At the end of each stroke a foosball rod drives a rubber bumper against the inside of the table's wall with up to 150 N, and this part takes the blow and also anchors the rod's bearing. The wall is 18 mm thick with a 20 mm hole; from its inner face as datum, the bearing's spigot fills the far 7 mm of the hole, and its sleeve comes through, 16.3 mm in diameter where it leaves the spigot and 16 mm near the end, with springy 17 mm barbs that catch 1.4 mm in front of the face and tips that end at 3.6 mm. The bumper's flat nose is 21 mm across with a 17 mm recess, 2 mm deep, and 320,000 collars are needed a year.

The rod never touches this part, so it needs toughness rather than low friction, and polypropylene will do.

A 40 mm flange lies on the wall and passes the blow into the wood, so the press fit doesn't have to resist it. A 28 mm boss, 3.5 mm high, meets the bumper. The contact ring between 17.4 and 21 mm is about 108 mm², which puts 150 N at 1.4 MPa.

The spigot is 10.5 mm long and leaves 0.5 mm to the bearing, so both flanges can seat. It tapers from 20.2 to 20 mm for draft. Four ribs, 20.6 mm across at the flange, hold it in the wood.

The bore narrows to 16.2 mm at a ledge 0.8 mm in front of the wall. The barbs squeeze through and open into a 17.4 mm pocket behind it. The part is injection-moulded, parted under the flange, with a core pin for the bore.

The model, in FreeCAD:

```python
"""Bearing collar. Is pressed into the wall from inside, and takes the bumper's blow."""

import math
import FreeCAD as App
import Part
from FreeCAD import Vector

FLANGE_D = 40
FLANGE_T = 2.5
BOSS_D = 28
BOSS_H = 3.5
BEARING_HOLE = 20
SLEEVE_D = 16
COLLAR_SPIGOT = 10.5
SPIGOT_D = BEARING_HOLE + 0.2
RIB_R, RIB_BITE = 1.5, 0.3
SLEEVE_TAPER = 0.2
BARB = 0.5
LEDGE = 0.8
SLEEVE_PLAY = 0.1
DOWN = Vector(0, 0, -1)


def edges_at(shape, z):
    return [e for e in shape.Edges if abs(e.CenterOfMass.z - z) < 1e-4]


def flange():
    disc = Part.makeCylinder(FLANGE_D / 2, FLANGE_T)
    disc = disc.makeFillet(FLANGE_T - 1, edges_at(disc, FLANGE_T))
    boss = Part.makeCylinder(BOSS_D / 2, BOSS_H)
    boss = boss.makeFillet(0.8, edges_at(boss, BOSS_H))
    return disc.fuse(boss)


def spigot(length, draft):
    """Fills the hole in the board; four tapered ribs bite into it and keep the piece from turning or working out."""
    end_r = SPIGOT_D / 2 - length * math.tan(math.radians(draft))
    plug = Part.makeCone(SPIGOT_D / 2, end_r, length, Vector(0, 0, 0), DOWN)
    plug = plug.makeChamfer(0.6, edges_at(plug, -length))
    rib_x = BEARING_HOLE / 2 + RIB_BITE - RIB_R
    rib = Part.makeCone(RIB_R, RIB_R - RIB_BITE, length - 1, Vector(rib_x, 0, 0), DOWN)
    ribs = [rib.rotated(Vector(0, 0, 0), Vector(0, 0, 1), i * 90) for i in range(4)]
    return plug.multiFuse(ribs)


r = SLEEVE_D / 2 + SLEEVE_PLAY
bore = Part.makeCone(r, r + SLEEVE_TAPER, COLLAR_SPIGOT + LEDGE, Vector(0, 0, LEDGE), DOWN)
# the barbs catch on this ledge
recess = Part.makeCylinder(r + BARB + 0.1, BOSS_H, Vector(0, 0, LEDGE))

result = flange().fuse(spigot(COLLAR_SPIGOT, draft=0.55)).cut(bore).cut(recess).removeSplitter()
Part.show(result)
```
